- Job: two hooks carry the foot of each lift-off cabinet panel. The panel is set on them leaning out, then swung upright.
- Datum: the frame tube's face is x = 0, outward positive; the panel's underside is z = 0.
- Panel: its bottom flange is 1.5 mm thick and starts at x = 3. A slot in it runs from x = 7 to 12.5 and is 21 mm long.
- Frame: the steel tube's face is available from z = 13 to 42.
- The next panel's top edge may lie at z = −3.
- Load: the heaviest panel weighs 10 kg and may hang on one hook for a moment, so 100 N.
- Surroundings: a dry laboratory; panels come off for greasing.
- Quantity: 12 per machine, 1,200 a year.

A strip of 2 mm sheet, 20 mm wide and bent twice into a J, does the whole job. It is laser-cut and folded from DC01, which bends easily and welds to the frame.

The floor's top is at z = 0 and carries the flange. Only 3 mm is free down to the next panel, so 2 mm sheet leaves a 1 mm gap. The lip stands at x = 9 to 11, with 2 and 1.5 mm of play in the slot. It rises 6 mm, which is 4.5 mm above the flange, so a panel has to be lifted before it comes off.

The bend at the back has an inside radius of only 1 mm. The floor is then flat from x = 3, just where the flange begins; a larger radius would tilt the panel.

The back reaches up to z = 40 and so has 27 mm on the tube for welding. With 100 N at the slot's edge, 6 mm from the middle of the back, the stress is 600 / 13.3 = 45 MPa.

The part in FreeCAD (millimetres):

```python
"""Panel hook."""

import FreeCAD as App
import Part
from FreeCAD import Vector

HOOK_WIDE, HOOK_THICK, HOOK_REACH = 20, 2, 11

# The section of the folded sheet, with sharp corners
corners = [
    (0, 40),
    (0, -HOOK_THICK),
    (HOOK_REACH, -HOOK_THICK),
    (HOOK_REACH, 6),
    (HOOK_REACH - HOOK_THICK, 6),
    (HOOK_REACH - HOOK_THICK, 0),
    (HOOK_THICK, 0),
    (HOOK_THICK, 40),
]
points = [Vector(x, -HOOK_WIDE / 2, z) for x, z in corners]
section = Part.Face(Part.makePolygon(points + points[:1]))
hook = section.extrude(Vector(0, HOOK_WIDE, 0))

# Inside and outside radius of each bend
bends = [
    (HOOK_THICK, 0, 1),
    (0, -HOOK_THICK, 1 + HOOK_THICK),
    (HOOK_REACH - HOOK_THICK, 0, HOOK_THICK),
    (HOOK_REACH, -HOOK_THICK, 2 * HOOK_THICK),
]
for x, z, radius in bends:
    edges = [e for e in hook.Edges if (e.CenterOfMass - Vector(x, 0, z)).Length < 1e-4]
    hook = hook.makeFillet(radius, edges)

result = hook
Part.show(result)
```
